A cover is needed for a power cable where it comes through the side of a robot's turret and climbs to the arm.

- Datum: x rearwards and y up, on the turret's flat side face, from the base axis at the underside.
- The cable, 16 mm thick, comes out near (45,200), through an opening that spans x -138 to 60 and y 130 to 376, and is held by a clip screwed on at (76,325).
- At the top it leaves upwards in a hose of 30 mm diameter at x 50, its centre 21 mm off the face.
- M6 threads, 14 mm deep: (20,400), (80,400), (88,130), (-150,72). Steel sleeves, 9 mm across and 4 long, and 12 mm washers are at hand.
- Stay within x -220 to 160, below y 450, and within 70 mm of the face.
- It meets knocks and wood dust, but no steady load.
- Needed: 40 a year.

Forty covers a year don't pay for a mould, and folded sheet would need several welded corners for this outline. Printing in PA12 powder makes it in one piece, which is then painted.

It is a shell with 3 mm walls, open towards the turret and 52 mm deep, so the hose lies well inside. The upright part follows the cable from the opening to the top. It covers only the opening's rear strip, from x 4 to 60, and its front rim hangs over the rest, so it guards the cable from knocks but doesn't keep dust out. A foot runs forward from it to the fourth screw. At the top, a cut-out 38 mm wide and 42 deep lets the 30 mm hose out with room to move. A band 3 mm high crosses the neck.

Each screw goes down a 13 mm well to a floor 4 mm thick, so a short screw does and its head is sunk. A 9 mm hole in that floor takes the steel sleeve. A 12 mm washer goes under the screw's head: it laps the floor by 1.5 mm and holds the cover, where the 10 mm head alone would lap it by only 0.5. The screw then clamps on steel, and the plastic can't creep and let it loosen. Outside edges are rounded. The hose rubs on those of the cut-out as the arm moves, and square ones would chafe it, so they are rounded by 1 mm on both faces of the wall. The cut-out's two corners have a radius of 5 mm, so that this rounding runs on through them.

The part in build123d (millimetres):

```python
"""Cable duct. z = 0 on the turret's flat side face."""

import math
from build123d import *

DRAFT = 2
CLEAR = {3: 3.4, 4: 4.5, 5: 5.5, 6: 6.6, 8: 9, 10: 11, 12: 13.5, 16: 17.5, 20: 22}
SINK = {6: 11, 8: 15, 10: 18, 12: 20, 16: 26, 20: 33}
DUCT_H, DUCT_WALL, DUCT_SCREWS = 52, 3, [(20, 400), (80, 400), (88, 130), (-150, 72)]
SLEEVE = (CLEAR[6], 9, 4)  # in the printed covers, for the screws to bear on


def polar(radius, angle):
    return Vector(radius * math.cos(math.radians(angle)), radius * math.sin(math.radians(angle)))


def belt(circles, inset=0):
    """The outline that runs anticlockwise round circles (x, y, r); a negative r is a hollow corner, 0 a sharp one."""
    circles = [(Vector(x, y), r - inset) for x, y, r in circles]
    pairs = list(zip(circles, circles[1:] + circles[:1]))
    normals = [math.degrees(math.atan2((b - a).Y, (b - a).X) - math.acos((p - q) / (b - a).length)) for (a, p), (b, q) in pairs]
    edges = []
    for ((a, p), (b, q)), now, then in zip(pairs, normals, normals[1:] + normals[:1]):
        edges.append(Edge.make_line(a + polar(p, now), b + polar(q, now)))
        turn = (then - now) % 360 if q > 0 else -((now - then) % 360)
        if q:
            edges.append(Edge.make_three_point_arc(*(b + polar(q, now + turn * part) for part in (0, 0.5, 1))))
    face = Face(Wire(edges))
    return face if face.normal_at().Z > 0 else -face


def disc(x, y, radius):
    return Face(Wire.make_circle(radius, Plane(origin=(x, y, 0))))


def slab(outline, low, high, parting=None, edge=0, draft=DRAFT):
    """A slab from low to high with rounded edges, tapered both ways from the parting if it has one."""
    with BuildPart() as part:
        if parting is None:
            extrude(Pos(0, 0, low) * outline, high - low)
        else:
            for face, height in ((outline, high - parting), (-outline, parting - low)):
                if height > 0:
                    extrude(Pos(0, 0, parting) * face, height, taper=draft)
        ends = [z for z in (low, high) if z != parting]
        if edge:
            fillet([e for z in ends for e in part.edges().filter_by_position(Axis.Z, z - 0.01, z + 0.01)], edge)
    return part.part


def over(z):
    return Plane.XY.offset(z)


def on(plane, points):
    """Places on a face: on one that looks along Z the points are the piece's own x and y."""
    flip = -1 if plane.z_dir.Z < -0.99 else 1
    return Locations(*[plane.location * Pos(x, y * flip) for x, y, *_ in points])


def Cut(profile):
    """A round cut down from the face that it stands on."""
    return BasePartObject(Solid.revolve(Face(Wire.make_polygon([(r, 0, z) for r, z in profile])), 360, Axis.Z), mode=Mode.SUBTRACT)


def Bore(d, depth, lead=0, above=0):
    mouth = [(d / 2, -lead), (d / 2 + lead, 0)] if lead else [(d / 2, 0)]
    top = [(mouth[-1][0], above)] if above else []
    return Cut([(0, -depth), (d / 2, -depth), *mouth, *top, (0, above)] if lead or not above else [(0, -depth), (d / 2, -depth), *top, (0, above)])


def cover_posts(part, points, height):
    """Wells down which the cover's screws go."""
    with BuildPart() as cover:
        add(part)
        with on(over(height), points):
            Bore(SINK[6] + 2, height - SLEEVE[2])
            Bore(SLEEVE[1], height)
    return cover.part


outline = [(-180, 72, 16), (72, 72, 16), (92, 100, 16), (92, 318, 16), (83, 403, 12), (17, 403, 12), (20, 318, 16), (-26, 152, -30), (-180, 106, 16)]
with BuildPart() as duct:
    add(slab(belt(outline), 0, DUCT_H, 0, 9))
    add(slab(belt(outline, DUCT_WALL), 0, DUCT_H - DUCT_WALL, 0, 6), mode=Mode.SUBTRACT)
    for x, y in DUCT_SCREWS:
        add(slab(disc(x, y, 9.5), 0, DUCT_H - 1))
    add(slab(belt([(21, 365, 2), (80, 365, 2), (80, 383, 2), (21, 383, 2)]), DUCT_H - 1, DUCT_H + 3, None, 1))  # a band across its neck
    with BuildSketch(Plane.XZ.offset(-425)):  # way for the hose
        with Locations((50, 0)):
            RectangleRounded(38, 84, 5)
    extrude(amount=20, mode=Mode.SUBTRACT)
    rim = duct.edges().filter_by_position(Axis.X, 30, 70).filter_by_position(Axis.Y, 405, 425).filter_by_position(Axis.Z, 0, 42.5)
    fillet(rim.filter_by(Axis.Y, reverse=True), 1)  # the hose rubs there

result = cover_posts(duct.part, DUCT_SCREWS, DUCT_H)
```
